Between a painting robot's wrist and its spray turbine sits an angled hollow body, which is yours. It turns the spray direction by 45° and lets the hoses through.

Datum: tool flange face, mm along its axis. The wrist-side adapter ends at 75. Two 5 mm pins stand 8 out of it, 27 from the axis, at 22.5° and 157.5°. The axis turns at 170, toward 90°, and the turbine's back face lies 58 beyond that point. At each end a threaded ring, 20 long, with a bore of 80.2 and a groove 4 wide in its middle, must sit flush with the end. The nuts that run on these rings are 88 inside. Hose fittings at the turbine fill a 69 mm circle.

Turbine and valves weigh about 1.5 kg; allow 50 N at 110 beyond the turn. Solvent and paint touch it, and it works in an explosive atmosphere: zone 1, gas group IIB. 200 a year.

A bent tube with pin sockets inside is awkward to mill and, at 200 a year, not worth a mould. Printed from PA12 powder it comes out whole, light at the end of the arm, and PA12 bears paint solvents.

Plain PA12 won't do, though: it holds a static charge, which can light solvent vapour. Zone 1 with group IIB allows 100 cm² of such plastic in view. The knee shows 92 x 110 mm between its nuts, or 101 cm², and the nuts are acetal and add to it. The powder is therefore a dissipative, carbon-filled PA12 with a surface resistance under 1 GΩ, earthed through the turbine's metal flange. Once the rings are glued on, each end is rubbed flat and flush, so that bare plastic touches that flange. In plain acetal the two nuts would still show 88 cm², and the turbine's acetal air shroud beside them 67 more, so the nuts' designer is asked for carbon-filled acetal too.

- **Tube.** 72 mm bore, which clears the 69 mm circle of fittings, and 92 mm outside. The centreline bends on a 70 mm radius, so hoses meet no corner.
- **Ends.** Each is stepped down to a 79.6 mm spigot, 20 mm long. The threaded ring is glued on. A 1 mm deep groove faces the ring's own, and the epoxy sets in both as a key, since printed threads would wear. Powder printing holds about ±0.3 mm, so a spigot drawn at 80 can come out at 80.3 and not enter its 80.2 ring. Drawn at 79.6, it comes out at 79.9 at most; the epoxy fills the gap.
- **Pins.** Two blocks inside the wall have 5.2 mm sockets. One is round and places the knee; the other is a slot and only clocks it. They can come out of the printer at 4.9, too tight for the pins, so the round one is then drilled and the slot filed to 5.2.
- **Strength.** The weakest section is the spigot's groove, 77.6 over 72 mm. 50 N at about 181 mm gives 9 N·m on 11,900 mm³, or 0.8 MPa.

The model, in CadQuery:

```python
"""Head knee, printed in dissipative, carbon-filled PA12."""

import math
import cadquery as cq

HEAD_KNEE, HEAD_ANGLE = 170, 45  # where and how far the spray head turns off the flange axis
PIN_TRAVEL = 0.5  # each way, of a locating pin in its slot


def polar(r, angle):
    return r * math.cos(math.radians(angle)), r * math.sin(math.radians(angle))


def along_head(distance):
    """The y and z of a point on the head's axis, at a distance from the knee."""
    z, y = polar(distance, HEAD_ANGLE)
    return y, HEAD_KNEE + z


NECK_END = 75
KNEE_START = 95
KNEE_END = 38
SPIGOT_D, SPIGOT_L, KNEE_D, KNEE_BORE, KNEE_BEND = 79.6, 20, 92, 72, 70  # a spigot printed 0.3 too large still enters its 80.2 ring
TURBINE_BACK = 58
DOWEL_D, DOWEL_L = 5, 16
KNEE_SOCKET = DOWEL_D + 0.2  # opened to this size after printing
DOWEL_R, HEAD_DOWELS = 27, (22.5, 157.5)  # the first centres the knee in a hole, the second clocks it in a slot

# for the thread rings
spigots = (
    cq.Plane(origin=(0, 0, KNEE_START), xDir=(1, 0, 0), normal=(0, 0, -1)),
    cq.Plane(origin=(0, *along_head(KNEE_END)), xDir=(1, 0, 0), normal=(0, *reversed(polar(1, HEAD_ANGLE)))),
)

bend_length = KNEE_BEND * math.tan(math.radians(HEAD_ANGLE / 2))
centre = (
    cq.Workplane("YZ")
    .moveTo(0, NECK_END)
    .lineTo(0, HEAD_KNEE - bend_length)
    .tangentArcPoint(along_head(bend_length), relative=False)
    .lineTo(*along_head(TURBINE_BACK))
)
knee = (
    cq.Workplane("XY", origin=(0, 0, NECK_END))
    .circle(KNEE_D / 2)
    .circle(KNEE_BORE / 2)
    .sweep(centre)
)

spigot_cut = cq.Workplane("XY").circle(KNEE_D / 2 + 1).circle(SPIGOT_D / 2).extrude(SPIGOT_L + 1)
groove = (
    cq.Workplane("XZ")
    .polyline([
        (SPIGOT_D / 2 - 1, 9),
        (SPIGOT_D / 2 + 0.5, 7.5),
        (SPIGOT_D / 2 + 0.5, 12.5),
        (SPIGOT_D / 2 - 1, 11),
    ])
    .close()
    .revolve(360, (0, 0, 0), (0, 1, 0))
)
for plane in spigots:
    knee = knee.cut(cq.Workplane(obj=spigot_cut.val().moved(plane.location)))
    knee = knee.cut(cq.Workplane(obj=groove.val().moved(plane.location)))

seat = (
    cq.Workplane("XY")
    .box(16.5, 12, 13, centered=(False, True, False))
    .edges("|Z")
    .fillet(1)
    .translate((DOWEL_R - 6, 0, NECK_END))
)
for angle in HEAD_DOWELS:
    knee = knee.union(seat.rotate((0, 0, 0), (0, 0, 1), angle))

hole = (
    cq.Workplane("XY", origin=(*polar(DOWEL_R, HEAD_DOWELS[0]), NECK_END))
    .circle(KNEE_SOCKET / 2)
    .extrude(DOWEL_L / 2 + 0.3)
)
slot = (
    cq.Workplane("XY", origin=(*polar(DOWEL_R, HEAD_DOWELS[1]), NECK_END))
    .slot2D(2 * PIN_TRAVEL + KNEE_SOCKET, KNEE_SOCKET)
    .extrude(DOWEL_L / 2 + 0.3)
)

result = knee.cut(hole).cut(slot)
```
